- Two of these pieces close round one stair sensor of a robot vacuum cleaner. Four sensors per robot: 2,400,000 pieces a year.
- Inside: an infrared emitter and a receiver, each 3.0 mm across with a 3.8 by 1.0 mm flange, 5.2 mm long, with two legs at the back. Their beams must meet on the floor, and no light may pass between them directly.
- A clear pane, 5.4 by 4.4 by 1.0 mm, protects each lamp from dust.
- Datum: floor level and the pocket's centre. The pocket is 27 by 6.4 mm with corners rounded to 1.5 mm, open below at 19 mm height, with its ceiling at 31 mm. Draft narrows it to 26.75 by 6.15 mm at the ceiling.
- The ceiling is 1.6 mm thick and has a 26.7 by 4.8 mm slot, through which the sensor's plug passes.
- The sensor goes in from below and stays in without loose fasteners. It may hang down to 17 mm.

Stray light between the lamps would look like a floor, so each lamp gets its own tube in black ABS. Splitting the housing along the lamps' axes lets them drop in sideways and gives a mould with a straight pull. A pin on one side and a hole on the other make both halves the same piece, turned round and welded.

The flanges sit 29 mm above the floor and 7.8 mm off centre. Tilted by 15°, the beams cross on the floor. At least 4.4 mm of black plastic stays between the two light paths. The panes are trapped in slots when the halves close.

A finger at each end, 1.05 mm thick and free over 8.15 mm, snaps 0.4 mm over the ceiling's slot. On the way in, the pocket's rounded corners bend it a little further, by 0.47 mm. Its strain is then 1.5 × 1.05 × 0.47 / 8.15² = 1.1%, which ABS takes for a single fitting.

CAD program (build123d, mm):

```python
"""Cliff housing. One of two like halves. They shut each lamp into a black tube of its own, behind its own window.

z runs up from the housing's foot, 17.5 above the floor; x = y = 0 is the pocket's centre, and the halves meet at y = 0."""

import math
from build123d import *

DRAFT = 0.6
THIN = 1.6
LEAD_IN = 0.3  # chamfer at the mouth of a seat or bearing
CLIFF_W = 27
CLIFF_T = 6.4
CLIFF_Z = 17.5
CLIFF_TOP = 31
CLIFF_LAMP_Z, CLIFF_TILT, CLIFF_SLOT = 29, 15, 4.8  # the lamps' axes cross on the floor; the slot passes their plug
PANE, PANE_AT = (5.4, 4.4, 1), (5, 1.1)  # a window under each lamp: its sizes, and its place along and up the housing


def pairs(*points):
    """Each point on the left, and its twin on the right."""
    return [(side * x, y) for x, y in points for side in ((1, -1) if x else (1,))]


def eased(sketch, *corners):
    """The sketch with the corner nearest to each (x, y, radius) rounded."""
    with BuildSketch() as plan:
        add(sketch)
        for x, y, r in corners:
            fillet(plan.vertices().sort_by_distance((x, y, 0))[0], r)
    return plan.sketch


def poly(*corners):
    """A polygon; a corner with a third number is rounded to it."""
    with BuildSketch() as plan:
        Polygon(*[c[:2] for c in corners], align=None)
    return eased(plan.sketch, *[c for c in corners if len(c) == 3])


def rect(x0, x1, y0, y1, r=0):
    with BuildSketch() as plan:
        with Locations(((x0 + x1) / 2, (y0 + y1) / 2)):
            RectangleRounded(abs(x1 - x0), abs(y1 - y0), r) if r else Rectangle(abs(x1 - x0), abs(y1 - y0))
    return plan.sketch


def pad(width, length, *at, r=0):
    with BuildSketch() as plan:
        with Locations(*(at or [(0, 0)])):
            RectangleRounded(width, length, r) if r else Rectangle(width, length)
    return plan.sketch


def discs(d, *at):
    with BuildSketch() as plan:
        with Locations(*(at or [(0, 0)])):
            Circle(d / 2)
    return plan.sketch


def both(sketch):
    with BuildSketch() as plan:
        add(sketch)
        mirror(about=Plane.YZ)
    return plan.sketch


def prism(sketch, z0, z1, draft=None, on=Plane.XY):
    """The sketch extruded from z0 to z1, narrowing on its way; up to 3 high it needs no draft."""
    draft = DRAFT * (abs(z1 - z0) > 3) if draft is None else draft
    start, way, solids = on.offset(z0), on.z_dir * (z1 - z0), []
    for face in sketch.faces():
        solid = Solid.extrude(start * face, way)
        walls = [f for f in solid.faces() if abs(f.normal_at().dot(on.z_dir)) < 0.5]
        solids.append(solid.draft(walls, Plane(start.origin, z_dir=way), draft) if draft else solid)
    return Part(solids)


def turned(section, at=(0, 0), start=0, end=360):
    """The section (radius, z) revolved about an upright axis, between two bearings."""
    place = Pos(*at) * Rot(Z=start - 90) * Plane.XZ.location
    return Solid.revolve(place * section.face(), end - start, Axis((*at, 0), (0, 0, 1)))


def boss(sketch, z0, z1, draft=None, on=Plane.XY):
    add(prism(sketch, z0, z1, draft, on))


def pocket(sketch, z0, z1, draft=None, on=Plane.XY):
    add(prism(sketch, z0, z1, draft, on), mode=Mode.SUBTRACT)


def holes(d, z0, z1, *at, on=Plane.XY):
    pocket(discs(d, *at), z0, z1, 0, on)


def mouths(d, z0, z1, *at, on=Plane.XY):
    """Lead-ins at z0, for holes that run on toward z1."""
    pocket(discs(d + 2 * LEAD_IN, *at), z0, z0 + math.copysign(LEAD_IN + 0.1, z1 - z0), 45, on)


def seats(d, z0, z1, *at, on=Plane.XY):
    """Holes for pins, shafts and bushes, with a lead-in at z0."""
    holes(d, z0, z1, *at, on=on)
    mouths(d, z0, z1, *at, on=on)


def cut(*solids):
    add(list(solids), mode=Mode.SUBTRACT)


FRONT = Plane.XZ  # sketches in (x, z), heights along -y


def cliff_lamp(side):
    """Where a lamp's flange lies in the housing; the lamp shines along its own z."""
    return Pos(side * CLIFF_LAMP_Z * math.tan(math.radians(CLIFF_TILT)), 0, CLIFF_LAMP_Z - CLIFF_Z) * Rot(Y=180 + side * CLIFF_TILT)


top, half, end = CLIFF_TOP - CLIFF_Z, CLIFF_T / 2 - 0.2, CLIFF_W / 2 - 0.25
lip, finger, (x, z) = top + THIN + 0.05, CLIFF_SLOT / 2 - 0.2, PANE_AT
tube = turned(poly((0, -5), (1.6, -5), (1.6, -0.1), (2, -0.1), (2, 1.1), (1.6, 1.1), (1.6, 14), (0, 14)))
with BuildPart() as part:
    boss(pad(2 * end, 2 * half, r=1.5) & rect(-end, end, 0, half), 0, top, 0)
    cut(cliff_lamp(1) * tube, cliff_lamp(-1) * tube)
    pocket(pad(PANE[0] + 0.2, PANE[1] + 0.2, *pairs((x, 0))), z - 0.05, z + PANE[2] + 0.05, 0)
    boss(discs(1.5, (10.4, 3.6)), 0, 1.2, on=FRONT)  # a pin and its hole align the halves
    seats(1.6, 0, -1.5, (-10.4, 3.6), on=FRONT)
    # A finger at each end snaps over the chassis
    pocket(both(rect(end - 2.05, end - 1.05, 0, half) + rect(end - 1.05, end, finger, half)), top, 7, 0)
    boss(both(poly((end - 1.05, top), (end, top), (end, lip), (end + 0.5, lip), (end + 0.48, lip + 0.3), (end - 0.1, lip + 1.6), (end - 1.05, lip + 1.6))), 0, -finger, on=FRONT)

result = part.part
```
